A quadcopter's round arm, 30 mm across, lies midway between two flat plates 32 mm apart, and this piece fills the space between the arm and one plate, with a second one facing it from the other plate. A 6 mm hexagon post stands square to the plates through the arm's centre line and both pieces, and must not turn while a screw is tightened into its end; the next such station is 35 mm further along the arm. Tightening squeezes the arm by 0.15 mm, flight adds up to 140 N on one piece, and the arm must be free to go slightly oval; 16,000 are needed a year.

At 16,000 a year a saddle shape belongs in a mould. Glass-filled nylon is stiff enough to pass the load from arm to plate.

The block is 24 mm across the arm, 18 mm along it and 6 mm high, well inside the 35 mm pitch. Its cradle has a radius of 15.2 mm against the arm's 15 mm. The arm therefore bears on the cradle's floor, and has room to go oval without forcing the sides apart. The floor is 1 mm thick, which is the gap between arm and plate.

A hexagon hole, 6.2 mm across flats, holds the post against turning and needs no separate key.

The two horns beside the arm would be thick lumps, which sink and cool slowly. A pocket 1.8 mm deep in the back cores each one. The outer sides lean in by 1° so that the piece leaves the mould.

CAD program (FreeCAD, mm):

```python
"""Root clamp. Half a clamp: its back bears on a main plate, its cradle, which runs along y, on the tube."""

import math

import FreeCAD as App
import Part
from FreeCAD import Vector

PLATE_GAP = 32
DRAFT = 1
TUBE_D = 30
CLAMP_L, CLAMP_W, CLAMP_H, CLAMP_R, CLAMP_KEY_AF = 18, 24, 6, 2, 6.2
HORN_POCKET, HORN_POCKET_X, HORN_POCKET_DEPTH = (2.8, 15, 0.8), 9.1, 1.8  # cores the clamp's horns from the back
CRADLE_EASE = 0.2  # on the radius: the tube bears on the cradle's floor, and has room to go oval without spreading it


def rounded_rectangle(width, length, radius, z):
    """A wire centred on the z axis, width along x."""
    x, y = width / 2 - radius, length / 2 - radius
    corners = [(x, y, 0), (-x, y, 90), (-x, -y, 180), (x, -y, 270)]
    arcs = [Part.makeCircle(radius, Vector(cx, cy, z), Vector(0, 0, 1), a, a + 90) for cx, cy, a in corners]
    edges = []
    for arc, following in zip(arcs, arcs[1:] + arcs[:1]):
        start = arc.valueAt(arc.LastParameter)
        end = following.valueAt(following.FirstParameter)
        edges += [arc, Part.makeLine(start, end)]
    return Part.Wire(edges)


def drafted_block(width, length, radius, height):
    """A rounded block on z = 0 that narrows upwards by the draft."""
    inset = height * math.tan(math.radians(DRAFT))
    bottom = rounded_rectangle(width, length, radius, 0)
    top = rounded_rectangle(width - 2 * inset, length - 2 * inset, radius - inset, height)
    return Part.makeLoft([bottom, top], True, True)


def clamp_key():
    """The hexagonal hole that keeps the pillar from turning."""
    radius = CLAMP_KEY_AF / 2 / math.cos(math.radians(30))
    points = [
        Vector(radius * math.cos(math.radians(a)), radius * math.sin(math.radians(a)), 0) for a in range(0, 360, 60)
    ]
    return Part.Face(Part.makePolygon(points + points[:1])).extrude(Vector(0, 0, CLAMP_H))


key = clamp_key()
clamp = drafted_block(CLAMP_W, CLAMP_L, CLAMP_R, CLAMP_H)
cradle = Part.makeCylinder(
    TUBE_D / 2 + CRADLE_EASE,
    2 * CLAMP_L,
    Vector(0, -CLAMP_L, PLATE_GAP / 2 + CRADLE_EASE),
    Vector(0, 1, 0),
)
clamp = clamp.cut(cradle)
clamp = clamp.cut(key)
pocket = drafted_block(*HORN_POCKET, HORN_POCKET_DEPTH)
for x in (-HORN_POCKET_X, HORN_POCKET_X):
    clamp = clamp.cut(pocket.translated(Vector(x, 0, 0)))

result = clamp
Part.show(result)
```
